Please design the cap that closes the right knee's bearing and limits the knee's bend. One a machine, 40 a year.

Datum: joint axis; z outward from the carrier's inner face; angles counter-clockwise seen from outside, 90° up the leg.

- Gear housing: 82 mm spigot ending at z −7.9, with eight M4 threads on 74, evenly spaced, the first at 0°.
- Roller bearing: outer ring 65 × 52.5, face at z −8, to be clamped by the cap.
- Shaft seal 55 × 63 × 5, held by the cap.
- A 4 mm dowel at radius 46.5, 292.5°, reaches to z −7.
- The upper link turns past at z −16. Its 8 mm hardened pin, at radius 46.5, reaches to z −8. It stands at 90° with the knee straight and must be stopped there and at 210°, against 140 N m.
- Carrier: face at z 0, head radius 55.

No finger may get between pin and stop.

The stop is a groove in the cap's face: the pin runs hidden in it and meets its ends. The groove is 8.4 mm wide and 7 deep, which leaves 0.5 mm under the pin's tip. At 140 N m the pin presses with 140 / 0.0465 = 3.0 kN on 8 × 6.5 mm, or 58 MPa, which 7075 bears well.

The cap is turned to 106 mm and 13.5 mm high, leaving 1.5 mm to the moving link and 1 mm to the carrier. Dowel hole and groove are cut in one set-up, because their angle to each other sets the knee's straight position.

Inside, a 63 mm seat takes the seal. Behind it a lip 1.5 mm thick, with a 57 mm bore, clamps the bearing's outer ring and stays off the inner one. The eight screw heads are sunk 4.2 mm, so nothing stands out toward the link.

The part in FreeCAD (millimetres):

```python
"""Right knee cap."""

import math
import FreeCAD as App
import Part
from FreeCAD import Vector

KNEE_RANGE = (0, 120)
RIGHT = 1
ROLL_Z = -8
SPIGOT_D = 82
CAP_D = 106
CAP_Z = -14.5
SEAL_OD = 63
SEAL_B = 5
SHOULDER_D = 57
CARRIER_PCD = 93
CAP_PCD = 74
DOWEL_SLIP = 4.05
BEARING_CAP = (CAP_Z, [(CAP_D, -1)], [(SEAL_OD, CAP_Z + SEAL_B), (SHOULDER_D, ROLL_Z), (SPIGOT_D, -1)])
STOP_R = 46.5
STOP_D = 8
STOP_GROOVE = (8.4, 7)
KNEE_STOPS = [-a for a in KNEE_RANGE]
CLEAR = {2.5: 2.9, 3: 3.4, 4: 4.5, 5: 5.5, 6: 6.6}
COUNTERBORE = {4: 7.5, 5: 9.5, 6: 11}
EDGE = 0.4  # lead-in on turned edges


def sin(degrees):
    return math.sin(math.radians(degrees))


def cos(degrees):
    return math.cos(math.radians(degrees))


def polar(r, angle, z=0):
    return Vector(r * cos(angle), r * sin(angle), z)


def circle(pcd, count, start=0):
    return [(pcd / 2 * cos(start + 360 * k / count), pcd / 2 * sin(start + 360 * k / count)) for k in range(count)]


def bore(shape, points, d, z0, z1):
    """Round holes along z, from z0 to z1."""
    return shape.cut([Part.makeCylinder(d / 2, z1 - z0, Vector(x, y, z0)) for x, y in points])


def contour(low, steps, outside):
    """(r, z) along a stepped round face, with a lead-in on each edge that stands out."""
    way = 1 if outside else -1
    points = []
    for k, (d, top) in enumerate(steps):
        bottom = steps[k - 1][1] if k else low
        first = k == 0 or way * (d - steps[k - 1][0]) > 0
        last = k == len(steps) - 1 or way * (d - steps[k + 1][0]) > 0
        edge = min(EDGE, (top - bottom) / 4)
        points += [(d / 2 - way * edge, bottom), (d / 2, bottom + edge)] if first else [(d / 2, bottom)]
        points += [(d / 2, top - edge), (d / 2 - way * edge, top)] if last else [(d / 2, top)]
    return points


def section(points):
    corners = [Vector(r, 0, z) for r, z in points]
    return Part.Face(Part.makePolygon(corners + corners[:1]))


def half_section(turned):
    low, outside, inside = turned
    return section(contour(low, outside, True) + contour(low, inside, False)[::-1])


def slot_arc(r, start, end, width, z):
    """Face of a round-ended slot along an arc about the z axis."""
    inner, outer = r - width / 2, r + width / 2
    middle = (start + end) / 2
    start_tip = polar(r, start, z) + polar(width / 2, start - 90)
    end_tip = polar(r, end, z) + polar(width / 2, end + 90)
    arcs = [
        Part.Arc(polar(outer, start, z), polar(outer, middle, z), polar(outer, end, z)),
        Part.Arc(polar(outer, end, z), end_tip, polar(inner, end, z)),
        Part.Arc(polar(inner, end, z), polar(inner, middle, z), polar(inner, start, z)),
        Part.Arc(polar(inner, start, z), start_tip, polar(outer, start, z)),
    ]
    return Part.Face(Part.Wire([arc.toShape() for arc in arcs]))


CLOCK_DOWEL = circle(CARRIER_PCD, 1, -67.5)  # gear housing, carrier and bearing cap go together in one position only
side = RIGHT
stops = KNEE_STOPS

(width, depth), (first, last) = STOP_GROOVE, sorted(90 - side * a for a in stops)
play = math.degrees((width - STOP_D) / 2 / STOP_R)
cap = half_section(BEARING_CAP).revolve(Vector(0, 0, 0), Vector(0, 0, 1), 360)
cap = bore(cap, circle(CAP_PCD, 8), CLEAR[4], CAP_Z, ROLL_Z)
cap = bore(cap, circle(CAP_PCD, 8), COUNTERBORE[4], CAP_Z, CAP_Z + 4.2)
cap = bore(cap, CLOCK_DOWEL, DOWEL_SLIP, CAP_Z, 0)
groove = slot_arc(STOP_R, first + play, last - play, width, CAP_Z).extrude(Vector(0, 0, depth))
cap = cap.cut(groove)

result = cap.removeSplitter()
Part.show(result)
```
